- The front of a small robot's open-topped body. It comes off first whenever someone works inside.
- Datum: on the centre line, at mid-height of the side walls' end tabs; y across, z up.
- Side walls: mid-planes at y = ±48, 3 mm thick, from z = −67.5 to z = 48. Each has an end tab 51 mm high that projects 3 mm, centred on z = 0.
- M3 nuts sit in the walls' ends at z = ±36, with room for a screw to enter 10 mm.
- Below: the feet lift and swing, so stay above z = −85.
- Load: the whole robot, 5.4 N, when it is picked up by this plate; knocks against furniture.
- 20 needed each year, for dry rooms.

This plate keeps the two side walls parallel and takes the knocks. I laser-cut it from 3 mm birch plywood, which is light and quick to replace after a crash.

Two slots, 3.3 × 51.3 mm, take the walls' tabs and carry the shear, so the four M3 screws only pull the plate against the wall ends. Each screw is 12 mm long and reaches 9 mm into the wall. Undoing four screws frees the plate.

I make it 121 × 120 mm, wider than the walls, because a slot right at the edge would break out. This leaves nearly 11 mm of wood outside each slot. The top is flush with the walls, and the lower edge ends 4.5 mm below them, well clear of the feet.

The corners have a 14 mm radius, so that no sharp point meets a hand or a table. About 10 mm of wood remains round the upper screw holes.

CAD program (FreeCAD, mm):

```python
"""Front plate. y is the height above the middle of the side walls' tabs."""

import FreeCAD as App
import Part
from FreeCAD import Vector

PLY = 3                              # body
LEG_PLY = 5                          # legs and feet
PLAY = 0.3                           # of a tab in its slot
M3_HOLE = 3.4
GROMMET_LIP = 1.2
EYELET_FLANGE = 0.3
EAR_GAP = GROMMET_LIP + EYELET_FLANGE
BAR_FACE = 17.5
LEG_L = 43
LEG_LIFT = 1                         # lower edge above the ankle axis
FRAME_AXIS = 14                      # ankle axis above the foot
ANKLE_Z = LEG_PLY + FRAME_AXIS
LEG_TOP = ANKLE_Z + LEG_LIFT + LEG_L
HIP_DECK_Z = LEG_TOP + BAR_FACE + EAR_GAP + PLY / 2
WALL_H = 115.5
WALL_PITCH = 96
RIM_Z = HIP_DECK_Z - 8 + WALL_H
END_W, END_H, END_R = 121, 120, 14
END_TAB, END_TAB_Z, END_SCREW_PITCH = 51, RIM_Z - 48, 72

plate = Part.makeBox(END_W, END_H, PLY, Vector(-END_W / 2, RIM_Z - END_H - END_TAB_Z, 0))
plate = plate.makeFillet(END_R, [e for e in plate.Edges if e.BoundBox.ZLength > PLY / 2])

slot_w, slot_h = PLY + PLAY, END_TAB + PLAY
cuts = []
for x in (-WALL_PITCH / 2, WALL_PITCH / 2):
    cuts.append(Part.makeBox(slot_w, slot_h, PLY + 2, Vector(x - slot_w / 2, -slot_h / 2, -1)))
    for y in (-END_SCREW_PITCH / 2, END_SCREW_PITCH / 2):
        cuts.append(Part.makeCylinder(M3_HOLE / 2, PLY + 2, Vector(x, y, -1)))

result = plate.cut(cuts)
Part.show(result)
```
